One side of a parts clamp stays still while the other is pulled towards it. Design the still side.

Datum: the top of the clamp's beam, at its end face, with depths measured down. The beam is 40 mm wide and 60 high. A cylinder, 76 mm square, sits against the inner face, its axis 128 mm down, with four M8 threads on a 56.5 mm square. It pulls with 1,750 N. A rubber pad 90 mm high and 8 mm thick, bevelled at its lower end so that no box catches on it, presses on the workpiece, its middle 230 mm down; we want at least 100 mm of pad width. A web 5 mm thick and up to 42 mm deep stands behind the part from the top to 266 mm down.

The operator lowers the clamp over boxes with only 27 mm of play in all, so the lower end must guide them in. Oil mist; 20 a year, one per clamp.

Pad and cylinder pull against each other 230 − 128 = 102 mm apart, so the jaw bends with 1,750 × 0.102 = 180 N m. A 5 mm plate alone would yield. With the web welded behind it, the T-section has about 3 cm³, and the stress is near 60 MPa.

So the jaw is a 5 mm plate of S235, which folds well, laser-cut and bent once. It is 110 mm wide, for the pad and the cylinder.

- **Top.** It starts 5 mm above the beam and is 56 mm wide there, leaving a ledge round the beam for the weld. It widens to full width 90 mm down.
- **Cylinder.** Four 9 mm holes on the 56.5 mm square take screws from outside.
- **Tip.** Below the pad, at 278 mm, the plate flares outward by 30° for 32 mm. That opens the mouth by 16 mm and steers a box in. The inner bend radius is 5 mm, equal to the thickness.

The model, in CadQuery:

```python
"""Fixed jaw."""

import math
import cadquery as cq

CLEAR = {4: 4.5, 5: 5.5, 6: 6.6, 8: 9, 10: 11, 12: 13.5, 16: 16.5, 20: 22}
GRIPPER_Z = -128
GRIPPER_BOLTS = [(x, y) for x in (-28.25, 28.25) for y in (-28.25, 28.25)]
JAW_T = 5
JAW_R = 5
JAW_WIDE = 110
JAW_NECK = 56
JAW_SHOULDER = 90
JAW_DOWN = 278
FLARE, FLARE_ANGLE = 32, 30


def polar(radius, angle):
    return radius * math.cos(math.radians(angle)), radius * math.sin(math.radians(angle))


def jaw_plate(top):
    """x runs down from the beam's top, and z outward; the tip flares, to steer the box in."""
    out, up = polar(FLARE, FLARE_ANGLE)
    back, over = polar(JAW_T, 90 + FLARE_ANGLE)
    heel = JAW_T * math.tan(math.radians(FLARE_ANGLE / 2))
    return (
        cq.Workplane("XZ")
        .polyline([
            (top, 0),
            (JAW_DOWN, 0),
            (JAW_DOWN + out, up),
            (JAW_DOWN + out + back, up + over),
            (JAW_DOWN - heel, JAW_T),
            (top, JAW_T),
        ])
        .close()
        .extrude(JAW_WIDE / 2, both=True)
        .edges(cq.selectors.NearestToPointSelector((JAW_DOWN, 0, 0)))
        .fillet(JAW_R + JAW_T)
        .edges(cq.selectors.NearestToPointSelector((JAW_DOWN - heel, 0, JAW_T)))
        .fillet(JAW_R)
    )


def jaw_shoulders():
    """The two corners that are cut off the fixed jaw."""
    corner = (
        cq.Workplane("XY")
        .polyline([(-JAW_T, JAW_NECK / 2), (JAW_SHOULDER, JAW_WIDE / 2), (-JAW_T, JAW_WIDE / 2)])
        .close()
        .extrude(JAW_T)
    )
    return corner.mirror("XZ", union=True)


bolt_holes = (
    cq.Workplane("XY")
    .pushPoints([(x - GRIPPER_Z, y) for x, y in GRIPPER_BOLTS])
    .circle(CLEAR[8] / 2)
    .extrude(JAW_T)
)

result = jaw_plate(-JAW_T).cut(jaw_shoulders()).cut(bolt_holes)
```
